- A clear cover on each hip of a toy robot. It turns at 89 rpm round standing lamps and throws moving spots of light.
- Datum: the shaft's axis, and x from the toy's middle plane, in mm.
- Shaft: hexagon bar, 2.5 across flats, ending at x = 39.
- Bearing: a tube with a 5.26 bore from x = 30.25 to 34.1. The shaft has no other support near its end.
- Lamps: red, green and blue LEDs on a board 28 across, outer face at x = 33.5.
- Body: a groove of 28.7 radius from x = 37.7 to 41.6, closed round the part in two halves; outside it, an opening of 27 radius. Nothing may rub.
- Outward limit: x = 75.
- A slipping clutch limits the torque to 17 mN m. Children grab it, and it lands first in 0.9 m falls.
- 200,000 a year.

Spots need lenses, so the hemisphere is cut into six rings of 18 flat facets, and each facet above the lowest ring has a convex lenslet behind it. At 17.5 mm radius in polycarbonate the focal length is 17.5/0.585 = 30 mm, about the distance from the lamps to the facets near the pole. The lowest ring stays plain, because lenslets there would lock the part on the mould's core.

Polycarbonate wins over polystyrene because it is far tougher in a fall and round a press fit.

A central stem, 5 mm across, runs in the tube. Its hexagon socket is 8.6 mm deep, bottoms on the shaft's end and is only 0.015 mm tight, since the flats carry the torque. From the pole a second hole hollows the stem to keep the section thin.

A 55.6 mm flange sits in the groove with about 1 mm free all round, so it can't be pulled out and doesn't rub.

The model, in CadQuery:

```python
"""Dome. A honeycomb of facets on a hemisphere, each above the lowest ring with a convex lenslet behind it that throws the lamps as spots. Its stem bottoms on the end of the shaft.
z runs outward along the shaft's axis, and z = 0 lies at the brief's x = 39."""

import math
import cadquery as cq

WALL = 1.5
PIN_DRAFT = 0.6
LEAN = math.tan(math.radians(PIN_DRAFT))
LEAD = 0.3  # chamfer that leads one piece into another
DOME_X, DOME_R = 39, 25.7
DOME_WALL, DOME_FLANGE_R, DOME_FLANGE_T = 1.2, 27.8, 1.2
LENSLET_R, LENSLET_T = 17.5, 1.9  # behind each facet: a focal length of 30 mm in PC
DOME_FACETS, DOME_LATITUDES, DOME_CENTRE, DOME_POLE = 18, (8.5, 25, 39.5, 51.5, 61, 68.5), 2, 25.3
DOME_SHAFT_AF, DOME_SHAFT_L, STEM_D, STEM_X = 2.5, 78, 5, 30.4  # the stem of each dome runs in the mouth of its tube
STEM_GRIP = 0.015


def polar(centre, distance, angle):
    return (centre[0] + distance * math.cos(math.radians(angle)), centre[1] + distance * math.sin(math.radians(angle)))


def dot(a, b):
    return sum(p * q for p, q in zip(a, b))


def trimmed(planes):
    """The corners of each plane, as the others trim it."""
    out = []
    for normal, distance in planes:
        plane = cq.Plane(cq.Vector(normal) * distance, normal=normal)
        ring = [plane.toWorldCoords((u, v)).toTuple() for u in (-500, 500) for v in (u, -u)]
        for n, d in planes:
            if n is not normal:
                ends, ring = [(p, dot(n, p) - d) for p in ring], []
                for (p, s), (q, t) in zip(ends, ends[1:] + ends[:1]):
                    ring += [p] * (s <= 0)
                    if s * t < 0:
                        ring.append(tuple(a + (b - a) * s / (s - t) for a, b in zip(p, q)))
        out.append([p for p, q in zip(ring, ring[1:] + ring[:1]) if math.dist(p, q) > 1e-6])
    return out


def turned(profile):
    """A profile of (radius, height) turned about the z axis."""
    return cq.Workplane("XZ").polyline(profile).close().revolve(360, (0, 0, 0), (0, 1, 0))


def hexagon(across_flats, z0, z1):
    """A flat looks along x."""
    corner_r = across_flats / 2 / math.cos(math.radians(30))
    corners = [polar((0, 0), corner_r, 30 + 60 * k) for k in range(6)]
    return cq.Workplane("XY", origin=(0, 0, z0)).polyline(corners).close().extrude(z1 - z0)


def lead_in(d, z):
    """A countersink on a hole of that diameter, which opens at z and runs upward."""
    return turned([(0, z - 0.1), (d / 2 + LEAD + 0.1, z - 0.1), (d / 2 - LEAD, z + 2 * LEAD), (0, z + 2 * LEAD)])


def stem_core():
    """The hollow of a dome's stem, from the pole down to the floor of its socket."""
    d, z, length = 2.6, DOME_SHAFT_L / 2 - DOME_X + WALL, DOME_CENTRE + DOME_POLE + 1
    return turned([(0, z), (d / 2, z), (d / 2 + length * LEAN, z + length), (0, z + length)])


rings = [[(*polar((0, 0), math.cos(math.radians(lat)), (k + ring / 2) * 360 / DOME_FACETS), math.sin(math.radians(lat))) for k in range(DOME_FACETS)]
         for ring, lat in enumerate(DOME_LATITUDES)]
top, end, floor, inner = DOME_CENTRE + DOME_POLE, STEM_X - DOME_X, DOME_SHAFT_L / 2 - DOME_X, DOME_R - DOME_WALL
planes = [(n, DOME_R + DOME_CENTRE * n[2]) for ring in rings for n in ring] + [((0, 0, 1), top), ((0, 0, -1), -DOME_FLANGE_T / 2)]

room = (
    cq.Workplane("XZ")
    .moveTo(0, DOME_CENTRE + inner)
    .lineTo(0, -1)
    .lineTo(inner + 0.1, -1)
    .lineTo(inner, DOME_CENTRE)
    .threePointArc(polar((0, DOME_CENTRE), inner, 45), (0, DOME_CENTRE + inner))
    .close()
    .revolve(360, (0, 0, 0), (0, 1, 0))
)
# Lenslets in the lowest ring would hold the core, so it stays plain
for ring in rings[1:]:
    for n in ring:
        centre = cq.Vector(0, 0, DOME_CENTRE) + cq.Vector(n) * (DOME_R - LENSLET_T + LENSLET_R)
        room = room.cut(cq.Workplane(cq.Plane(centre, xDir=n, normal=(-n[1], n[0], 0))).sphere(LENSLET_R))

facets = [cq.Face.makeFromWires(cq.Wire.makePolygon(ring, close=True)) for ring in trimmed(planes)]
dome = (
    cq.Workplane(obj=cq.Solid.makeSolid(cq.Shell.makeShell(facets)))
    .union(cq.Workplane("XY").circle(DOME_FLANGE_R).extrude(DOME_FLANGE_T))
    .cut(room)
    .union(turned([(0, end), (STEM_D / 2 - LEAD, end), (STEM_D / 2, end + LEAD), (STEM_D / 2 + (top - end) * LEAN, top - 0.4), (0, top - 0.4)]))
    .union(turned([(2.2, top - 0.3), (4.2, top - 0.3), (3.8, top + 0.6), (2.6, top + 0.6)]))
    .cut(hexagon(DOME_SHAFT_AF - STEM_GRIP, end, floor))
    .cut(lead_in(DOME_SHAFT_AF + 0.2, end))
    .cut(stem_core())
)

result = dome
```
